Here the pump's 10 mm piston pressurises solvent to 275 bar, up to 127 times a minute. Measured from the front face, its tip moves between 17 and 7 mm and may overrun by 1 mm. Behind it come a U-seal for a 14.5 mm bore, 4.5 mm long, and an 18 mm backing ring that starts at 27.5 mm. A 35 mm spacer meets the head at 29 mm. Two M4 x 45 cap screws, 12 mm left and right of the axis, run into threads 43 to 51 mm back. Valves screw in from above and below at 13 mm: M12 x 1, their gaskets lying flat 7 mm from the axis. A clamp screw with a 90 degree point, 6 mm wide, presses on the front's centre with 2.25 kN; its bar passes 1.5 mm in front. Water, methanol, acetonitrile and ethanol must stay clean. We need 600 a year.

The cylinder and the seal's bores share one axis, so the head is turned, then cross-drilled and tapped. Grade 5 titanium does not corrode in water, acetonitrile or ethanol and is strong where walls get thin. Methanol with almost no water can crack it under stress, so that is to be tested.

The cylinder is 11 mm wide. The 0.5 mm round the piston keeps the 2.5 mm valve passages open when the piston covers them, and adds little liquid to compress. Its floor lies at 6 mm, the end of the overrun.

The seal's bore is 4.8 mm long, and a 0.8 mm chamfer in front lets pressure into the seal. The screw holes pass 2.5 mm from this bore: 27.5 x 7.25 / 2.5 = 80 MPa.

The screws' heads are sunk 4.5 mm, or the clamp's bar would strike them. That leaves 6.5 mm of screw in the thread behind.

A conical dimple, 6 mm wide and 3 mm deep, centres the clamp screw. It leaves 3 mm of metal before the cylinder, where screw and pressure push against each other.

CAD program (FreeCAD, mm):

```python
"""Liquid head."""

import FreeCAD as App
import Part
from FreeCAD import Vector

TIP_D = 6
HEAD_D = 35
HEAD_Y = -47
HEAD_L = 29
VALVE_Y = -34
STROKE = 10
PISTON_Y = -30
OVERRUN = 1
CYLINDER_D, HEAD_SCREW_R, HEAD_SCREW_SINK = 11, 12, 4.5
SEAL_D = 14.5
SEAL_L = 4.5
BACKUP_D = 18
BACKUP_SINK = 1.5
GLAND_L = SEAL_L + 0.3
VALVE_THREAD = 12
VALVE_FLOOR = 7
PASSAGE = 2.5
Y, Z = Vector(0, 1, 0), Vector(0, 0, 1)


def steps(*rounds, z=0):
    """Cylinders end to end along z, each as diameter and length."""
    cylinders = []
    for d, length in rounds:
        cylinders.append(Part.makeCylinder(d / 2, length, Z * z))
        z += length
    return cylinders


def rims(piece, *places):
    """The circular edges of these diameters and heights."""
    circles = [e for e in piece.Edges if isinstance(e.Curve, Part.Circle)]
    return [e for e in circles for d, z in places if abs(2 * e.Curve.Radius - d) < 0.01 and (e.Curve.Center - Z * z).Length < 0.01]


def tapped(d, depth, pitch, point, way):
    """A blind thread with its core hole."""
    return [
        Part.makeCylinder(d / 2, depth, point, way),
        Part.makeCylinder((d - pitch) / 2, depth + 2 * pitch, point, way),
    ]


floor, ledge = PISTON_Y - STROKE - OVERRUN - HEAD_Y, HEAD_L - BACKUP_SINK
head = Part.makeCylinder(HEAD_D / 2, HEAD_L)
head = head.makeChamfer(0.6, rims(head, (HEAD_D, 0)))
head = head.cut(Part.makeCone(TIP_D / 2, 0, TIP_D / 2))
for step in steps((CYLINDER_D, ledge - GLAND_L - floor), (SEAL_D, GLAND_L), (BACKUP_D, BACKUP_SINK), z=floor):
    head = head.cut(step)
head = head.makeChamfer(0.8, rims(head, (CYLINDER_D, ledge - GLAND_L)))  # clears the running lip, and opens the seal's groove to the pressure
head = head.makeChamfer(0.4, rims(head, (SEAL_D, ledge)))

for side in (-1, 1):
    point, way = Vector(0, side * HEAD_D / 2, VALVE_Y - HEAD_Y), Y * -side
    holes = tapped(VALVE_THREAD, HEAD_D / 2 - VALVE_FLOOR - 2, 1, point, way)
    holes.append(Part.makeCylinder(PASSAGE / 2, HEAD_D / 2, point, way))
    for hole in holes:
        head = head.cut(hole)

for x in (-HEAD_SCREW_R, HEAD_SCREW_R):
    head = head.cut(Part.makeCylinder(4.5 / 2, HEAD_L + 1, Vector(x, 0, 0)))
    head = head.cut(Part.makeCylinder(8 / 2, HEAD_SCREW_SINK, Vector(x, 0, 0)))

result = head.removeSplitter()
Part.show(result)
```
